- Sits on a servo's horn and winds both runs of a 2.5 mm cord that turns a robot arm's joint.
- Datum: the servo's face. The cord's plane lies 11 above it. The servo hangs on a wall that reaches 5 above the datum, with a 27 hole round the horn.
- Horn: 26 across, top 2.9 above the datum, with a boss of 10 that stands 2 higher. It has eight M2.5 holes on a 22 circle and an M3 in the centre.
- The servo gives 2.1 Nm rated and 10.6 Nm stalled. A 72 mm joint pulley must get at least 4.3 Nm from it.
- The pulley turns up to 286° in use.
- Both cord ends are knotted here. A knot is up to 7 across and holds about 1.6 kN; the cord breaks at 4 kN. Friction on nylon is about 0.1.
- Damp. 160 a year.

The torque asks for 72 × 2.1 / 4.3 = 35 mm at most, so I wind the cord at 34. The lane's floor, 31.5 across, still encloses the horn screws' heads with 2 to spare.

A stall then pulls 10.6 / 0.017 = 624 N, more than I want on a knot. The lane is 7.5 wide, for three strands side by side, so each run keeps about three quarters of a turn on lane and way at the end of its travel. Friction leaves the knot about 0.62 of the pull, 390 N, a quarter of what it holds.

Each end dives off the lane's floor on a curve of radius 6, with no edge to cut it, into a 7 mm pocket open at the face. The pockets cover two of the horn's holes, so six screws carry the torque, 160 N each at a stall.

Those curved ways can't be drilled or simply moulded. Printed PA12 has them for nothing.

The part in CadQuery (millimetres):

```python
"""Small motor pulley. At the end of the joint's range each run still wraps lane and way by three quarters of a turn, which eases its knot."""

import math
import cadquery as cq

SIDES = (1, -1)
LEAD_IN = 0.5  # chamfer at the mouth of seats and pockets
PLAY = 0.3
CLEAR = 3.4  # clearance hole


def polar(radius, angle):
    return radius * math.cos(math.radians(angle)), radius * math.sin(math.radians(angle))


# XM540 bus servo; the knots lie over two of its horn's eight holes
HORN, HORN_TOP, BOSS, CIRCLE, HORN_SCREW = 26, 2.9, 10, 22, 2.5
HORN_ANGLES = (0, 45, 135, 180, 225, 315)  # of its tapped holes only those in use are listed
BOSS_DEPTH = 2.3
CORD = 2.5
GROOVE_AT = 11  # from a servo's face to its tendon
PULLEY_W, RIM = 10, 3  # a flange stands RIM above the middle of a tendon that is wound at MOTOR_PULLEY
MOTOR_PULLEY = 48
SMALL_PULLEY = 34
KNOT_D, KNOT_DEPTH, CORD_BEND, HORN_GRIP = 7, 8.8, 6, 8.5  # a knot's pocket, and the radius of the tendon's way into it
TURNS, OFFSET, INSIDE = 2, 2.1, 9  # turns in the lane; the way's offset from the lane's middle; how far inside the tendon the pocket lies

# z = 0 is the servo's face
low, top = GROOVE_AT - PULLEY_W / 2, GROOVE_AT + PULLEY_W / 2
root, lip, half = (SMALL_PULLEY - CORD) / 2, MOTOR_PULLEY / 2 + RIM, (TURNS + 1) * CORD / 2
seat = (BOSS + PLAY) / 2

pulley = (
    cq.Workplane("XZ")
    .polyline([
        (CLEAR / 2, HORN_TOP + BOSS_DEPTH),
        (seat, HORN_TOP + BOSS_DEPTH),
        (seat, HORN_TOP + LEAD_IN),
        (seat + LEAD_IN, HORN_TOP),
        (HORN / 2, HORN_TOP),
        (HORN / 2, low),
        (lip, low),
        (lip, GROOVE_AT - half),
        (root, GROOVE_AT - half),
        (root, GROOVE_AT + half),
        (lip, GROOVE_AT + half),
        (lip, top - 0.4),
        (lip - 0.4, top),
        (CLEAR / 2, top),
    ])
    .close()
    .revolve(360, (0, 0), (0, 1))
)

horn_holes = [polar(CIRCLE / 2, angle) for angle in HORN_ANGLES]
pulley = (
    pulley.faces(">Z").workplane(origin=(0, 0, top))
    .pushPoints(horn_holes)
    .cboreHole(HORN_SCREW + 0.2, 2 * HORN_SCREW + 0.4, top - HORN_GRIP)
)

# Each end of a tendon leaves its lane beside a flange, by a way that curves off the lane's floor with no edge,
# and is knotted in a pocket of the face.
knot, centre = SMALL_PULLEY / 2 - INSIDE, SMALL_PULLEY / 2 + PLAY - CORD_BEND
lag = math.degrees(math.acos((knot ** 2 + centre ** 2 - CORD_BEND ** 2) / (2 * knot * centre)))
for s in SIDES:
    start = cq.Vector(*polar(knot, s * 90), 0)
    pivot = cq.Vector(*polar(centre, s * (90 - lag)), 0)
    arm = start - pivot
    section = cq.Plane(
        origin=start + cq.Vector(0, 0, GROOVE_AT + s * OFFSET),
        xDir=arm,
        normal=cq.Vector(0, 0, 1).cross(arm),
    )
    way = (
        cq.Workplane(section)
        .circle((CORD + 0.5) / 2)
        .revolve(math.degrees(pivot.getAngle(arm)), (-CORD_BEND, 0), (-CORD_BEND, s))
    )
    pocket = (
        cq.Workplane("XY", origin=(start.x, start.y, top))
        .circle(KNOT_D / 2)
        .extrude(-KNOT_DEPTH)
    )
    pulley = pulley.cut(way).cut(pocket)

result = pulley
```
